- End member of the rectangular steel frame under a grooming table's top; two per table, 3,000 a year.
- It joins two side members, tubes 30 mm wide and 90 mm high with 2 mm walls. The frame is 470 mm wide over their outsides.
- The worktop lies on its upper face, which must be flush with the side members.
- A bracket for an upright post is held against the middle of its outer face by four M6 bolts, 80 mm apart across and 60 mm apart in height.
- The post carries a tether bar about 1 m above the bolts. Dogs tug at it, so the bracket must not work loose.
- Water and hair must not collect inside.

Any slack at the bolts grows on the way up: 0.1 mm over their 60 mm spacing is nearly 2 mm at the bar. The bolts must therefore be pulled tight, and a hollow tube would cave in under them.

So each bolt gets a 12 mm spacer sleeve inside the tube. The outer wall has a 6.6 mm hole, and the inner wall a 12.5 mm hole through which the sleeve enters. The sleeve bears on the back of the outer wall, and only that wall is clamped.

The section is the side members' own, 30 x 90 x 2 mm in S235, which keeps the top flush. Both ends are sawn at 45 degrees, to 470 mm over the long face. The mitres close all the tube ends, so the welded corner has no opening for water or hair. Powder coat follows welding.

CAD program (FreeCAD, mm):

```python
"""End apron."""

import FreeCAD as App
import Part
from FreeCAD import Vector

TUBE_W = 30
WALL = 2
FRAME_W = 470
APRON_H = 90
HAT_HOLES = (80, 60)
SPACER_HOLE = 12.5
BOLT_HOLE = 6.6


def rounded_bar(length, w, h, radius):
    """Centred bar along x with its long edges rounded."""
    bar = Part.makeBox(length, w, h, Vector(-length / 2, -w / 2, -h / 2))
    long_edges = [e for e in bar.Edges if e.BoundBox.XLength > length / 2]
    return bar.makeFillet(radius, long_edges)


def tube(w, h, wall, length):
    """Rectangular tube along x, w wide and h high."""
    outer = rounded_bar(length, w, h, 2 * wall)
    inner = rounded_bar(length, w - 2 * wall, h - 2 * wall, wall)
    return outer.cut(inner)


def apron(length):
    """Mitred tube of the upper frame; its outer face is -y."""
    outline = Part.makePolygon([
        Vector(-length / 2, -TUBE_W / 2, -APRON_H),
        Vector(length / 2, -TUBE_W / 2, -APRON_H),
        Vector(length / 2 - TUBE_W, TUBE_W / 2, -APRON_H),
        Vector(-length / 2 + TUBE_W, TUBE_W / 2, -APRON_H),
        Vector(-length / 2, -TUBE_W / 2, -APRON_H),
    ])
    mitre = Part.Face(outline).extrude(Vector(0, 0, 2 * APRON_H))
    return tube(TUBE_W, APRON_H, WALL, length).common(mitre)


holes = []
for x in (-HAT_HOLES[0] / 2, HAT_HOLES[0] / 2):
    for z in (-HAT_HOLES[1] / 2, HAT_HOLES[1] / 2):
        holes.append(Part.makeCylinder(
            BOLT_HOLE / 2, TUBE_W / 2, Vector(x, -TUBE_W / 2, z), Vector(0, 1, 0)
        ))
        # the inner wall passes a spacer
        holes.append(Part.makeCylinder(
            SPACER_HOLE / 2, TUBE_W, Vector(x, 0, z), Vector(0, 1, 0)
        ))

result = apron(FRAME_W).cut(holes).removeSplitter()
Part.show(result)
```
